Rear wall of an outdoor switch cabinet, 300 a year. It fits between side walls 736 mm apart and reaches 802 mm up to the roof. It bears about 25 kg of switchgear (estimated) on four bosses.

Positions are across / up from the middle of the lower edge, seen from the door:
- Three 650 A links, 40 wide, pass to the rear at -243, -129 and -15, and three 152 A cables between 120 and 245. All lie 620 to 650 up. For fitting, the links are lifted by 44.
- A hood behind is held by M6 bolts at ±309 / 634 and 724. It stands on another weldment, so its height varies by 2 mm.
- Socket: M5 screws at 342 / 86 and 294 / 28, cable at 326 / 44.
- Temperature relay: M5 screws at -305 / 299 and 429, cables at -315 / 334 and -329 / 399.
- Hood cables: 150 / 772.

Cables other than the six pass grommets for 20 mm holes. Rain, snow, -40 °C.

This wall is mostly a pattern of holes, so I laser-cut it flat from 2 mm DC01 sheet, 736 x 802 mm. It is welded into the cabinet and powder-coated with it. The switchgear's weight comes to 25 x 9.81 / 4 = 61 N a boss on average.

The main choice is one passage for all six conductors. A hole of its own for each 650 A link would put a ring of magnetic steel round a single phase, and the ring would heat. Round all three phases together the currents cancel.

The passage is 570 x 92 mm with 10 mm corners, from 612 to 704 mm up. It leaves 22 mm beside the outer link, and a link lifted by 44 mm still passes, with its top at 694.

The hood's four holes are upright slots, 6.6 mm wide with 2.5 mm of play up and down, to take up the height error between the two weldments. Socket and relay have 5.5 mm screw holes, and four 20 mm holes take the grommets.

The model, in FreeCAD:

```python
"""Cabinet back. Origin: middle of the lower edge."""

import FreeCAD as App
import Part
from FreeCAD import Vector

SLOT_PLAY = 2.5
SHEET = 2
CAB_X = 370
CAB_Z = 496
CAB_TOP = 1300
CAB_H = CAB_TOP - CAB_Z
PASSAGE_W, PASSAGE_H, PASSAGE_Z = 570, 92, 1154  # all six conductors share one opening to the hood
SOCKET_X = 318
SOCKET_Z = 512
CONTROLLER_X, CONTROLLER_Z = -345, 860  # its face: it hangs on the cabinet's back, and is read and set from the left while the station heats
HOOD_BOLTS = [(s * 309, z) for s in (1, -1) for z in (1130, 1220)]
CLEAR = {4: 4.5, 5: 5.5, 6: 6.6, 8: 9, 10: 11, 12: 13.5, 20: 21}
SIDES = (1, -1)
SOCKET_ENTRY, GROMMET_HOLE = (SOCKET_X + 8, SOCKET_Z + 28), 20
HOOD_ENTRY = (150, 1268)  # the hood's cables pass a grommet under the roof
CONTROLLER_ENTRY, PROBE_ENTRY = (CONTROLLER_X + 30, CONTROLLER_Z - 30), (CONTROLLER_X + 16, CONTROLLER_Z + 35)  # mains and probe enter apart
CONTROLLER_SCREWS = [(CONTROLLER_X + 40, CONTROLLER_Z + s * 65) for s in SIDES]
GROMMETS = [SOCKET_ENTRY, HOOD_ENTRY, CONTROLLER_ENTRY, PROBE_ENTRY]
SOCKET_SCREWS = [(SOCKET_X + s * 24, SOCKET_Z + 41 + s * 29) for s in SIDES]  # on a diagonal, both clear of the plate that carries the switchgear


def pegs(d, start, end, at=((0, 0),)):
    """Cylinders from start to end along z; at gives their x and y."""
    return [Part.makeCylinder(d / 2, end - start, Vector(x, y, start)) for x, y in at]


def slots(d, z0, z1, at):
    """Slots along y, which take up a weldment's tolerance."""
    r = d / 2
    solids = []
    for x, y in at:
        low, high = y - SLOT_PLAY, y + SLOT_PLAY
        outline = Part.Wire([
            Part.LineSegment(Vector(x + r, low, z0), Vector(x + r, high, z0)).toShape(),
            Part.Arc(Vector(x + r, high, z0), Vector(x, high + r, z0), Vector(x - r, high, z0)).toShape(),
            Part.LineSegment(Vector(x - r, high, z0), Vector(x - r, low, z0)).toShape(),
            Part.Arc(Vector(x - r, low, z0), Vector(x, low - r, z0), Vector(x + r, low, z0)).toShape(),
        ])
        solids.append(Part.Face(outline).extrude(Vector(0, 0, z1 - z0)))
    return solids


def slab(width, depth, z0, z1, radius, at=(0, 0)):
    """A plate with round corners."""
    plate = Part.makeBox(width, depth, z1 - z0, Vector(at[0] - width / 2, at[1] - depth / 2, z0))
    corners = [e for e in plate.Edges if e.BoundBox.ZLength > (z1 - z0) / 2]
    return plate.makeFillet(radius, corners)


part = Part.makeBox(2 * (CAB_X - SHEET), CAB_H - SHEET, SHEET, Vector(SHEET - CAB_X, 0, 0))
cutters = [slab(PASSAGE_W, PASSAGE_H, 0, SHEET, 10, (0, PASSAGE_Z - CAB_Z))]
cutters += slots(CLEAR[6], 0, SHEET, [(x, z - CAB_Z) for x, z in HOOD_BOLTS])
cutters += pegs(CLEAR[5], 0, SHEET, [(x, z - CAB_Z) for x, z in SOCKET_SCREWS + CONTROLLER_SCREWS])
cutters += pegs(GROMMET_HOLE, 0, SHEET, [(x, z - CAB_Z) for x, z in GROMMETS])

result = part.cut(cutters)
Part.show(result)
```
